This is the floor of a light housing round a rail bogie. One design must serve both bogies of a carriage, whose leads come up on opposite sides; 600 a year.

Datum: the housing's middle, at the floor's underside. The end walls' inner faces are 105 mm each way, and their side flanges reach back to 89 mm. The side covers' inner faces are 86.7 mm each way, and each takes an M4 screw at the middle, 10 mm up. The swivel's axis is 33 mm outboard, with a 25 mm neck, and an M8 stop pin stands at 75 mm. Two M3 screws hold the floor to the frame above, 77 mm inboard and 9 mm either side, and so does the stop pin's nut, from below.

An 8 mm cable and a 3 mm lead rise side by side, 64 mm from the swivel's axis, and swing 35 degrees each way. The floor carries only the housing. Water drips in from above.

With so little load, 1 mm DC01 is enough once its edges are turned up. The floor is a laser-cut tray, folded on four sides and powder coated after the end walls are spot welded on.

The short flanges are 15 mm high and give those walls their lap. The long ones are 19 mm high and stop 88.5 mm from the middle, 0.5 mm short of the walls' own flanges, so that both lie in one plane under the cover. Each has a 5.4 mm hole for an M4 clinch nut.

The leads need a curved path. An arc slot 22 mm wide runs at 65 mm radius round the swivel, 35 degrees each way, and its round ends leave room for the bundle's width. There is one on each side, so the same floor fits both bogies, and the unused slot lets water out. The neck's hole is 26 mm, and the M3 holes are 4 mm, because the frame above already fixes the position.

CAD program (CadQuery, mm):

```python
"""Housing floor. A shallow tray: the end walls are spot welded to its short flanges, the covers screwed to its long ones."""

import math
import cadquery as cq

SHEET = 1
THIN = 0.8
RELIEF = 1.5
SWIVEL_RANGE = 35
STOP_R = 42
STOP_D = 8
BOX_L = 212
BOX_W = 175
BOX_H = 218
BOX_TOP = 67
WALL_FLANGE, FLOOR_FLANGE, FLOOR_LAP = 17, 19, 15
SWIVEL_OUT, NECK_D = 33, 25
FLOOR_Z = BOX_TOP - BOX_H
COVER_SCREWS = [(-98, FLOOR_Z + BOX_H / 2), (98, FLOOR_Z + BOX_H / 2), (0, FLOOR_Z + 10)]
LEAD_SLOT_R, LEAD_SLOT_W = 65, 22  # an arc on each side of the neck, in which the leads swing; the spare one drains
FLOOR_SCREWS = [(-77, -9), (-77, 9)]
CLEAR = {3: 3.4, 4: 4.5, 5: 5.5, 6: 6.6, 8: 9}  # holes for screws
CLINCH_HOLE = {3: 4.2, 4: 5.4}
BREAK = 0.5  # gap between the long flanges' ends and the end walls' own flanges


def folded(plane, t, x, height):
    """The section of sheet with square bends: a channel from -x to x, open at the top."""
    return (
        cq.Workplane(plane)
        .moveTo(-x, height)
        .lineTo(-x, 2 * t)
        .tangentArcPoint((2 * t, -2 * t))
        .lineTo(x - 2 * t, 0)
        .tangentArcPoint((2 * t, 2 * t))
        .lineTo(x, height)
        .lineTo(x - t, height)
        .lineTo(x - t, 2 * t)
        .tangentArcPoint((-t, -t))
        .lineTo(-x + 2 * t, t)
        .tangentArcPoint((-t, t))
        .lineTo(-x + t, height)
        .close()
    )


def arc_slot(centre, radius, middle, half, width):
    def at(r, angle):
        a = math.radians(angle)
        return centre[0] + r * math.cos(a), centre[1] + r * math.sin(a)

    inner, outer = radius - width / 2, radius + width / 2
    start, end = middle - half, middle + half
    return (
        cq.Workplane("XY")
        .moveTo(*at(inner, start))
        .threePointArc(at(inner, middle), at(inner, end))
        .tangentArcPoint(at(outer, end), relative=False)
        .threePointArc(at(outer, middle), at(outer, start))
        .tangentArcPoint(at(inner, start), relative=False)
        .close()
    )


INSIDE_Y = BOX_W / 2 - THIN

x = BOX_L / 2 - SHEET
floor = folded("XZ", SHEET, x, FLOOR_LAP).extrude(INSIDE_Y - 2 * SHEET - RELIEF, both=True)
floor = floor.union(folded("YZ", SHEET, INSIDE_Y, FLOOR_FLANGE).extrude(BOX_L / 2 - WALL_FLANGE - BREAK, both=True))

floor = (
    floor
    .cut(cq.Workplane("XY").center(SWIVEL_OUT, 0).circle((NECK_D + 1) / 2).extrude(SHEET))
    .cut(cq.Workplane("XY").center(SWIVEL_OUT + STOP_R, 0).circle(CLEAR[STOP_D] / 2).extrude(SHEET))
    .cut(cq.Workplane("XY").pushPoints(FLOOR_SCREWS).circle((CLEAR[3] + 0.6) / 2).extrude(SHEET))
)
for middle in (-90, 90):
    floor = floor.cut(arc_slot((SWIVEL_OUT, 0), LEAD_SLOT_R, middle, SWIVEL_RANGE, LEAD_SLOT_W).extrude(SHEET))

floor = floor.cut(
    cq.Workplane("XZ")
    .center(COVER_SCREWS[2][0], COVER_SCREWS[2][1] - FLOOR_Z)
    .circle(CLINCH_HOLE[4] / 2)
    .extrude(INSIDE_Y, both=True)
)

result = floor
```
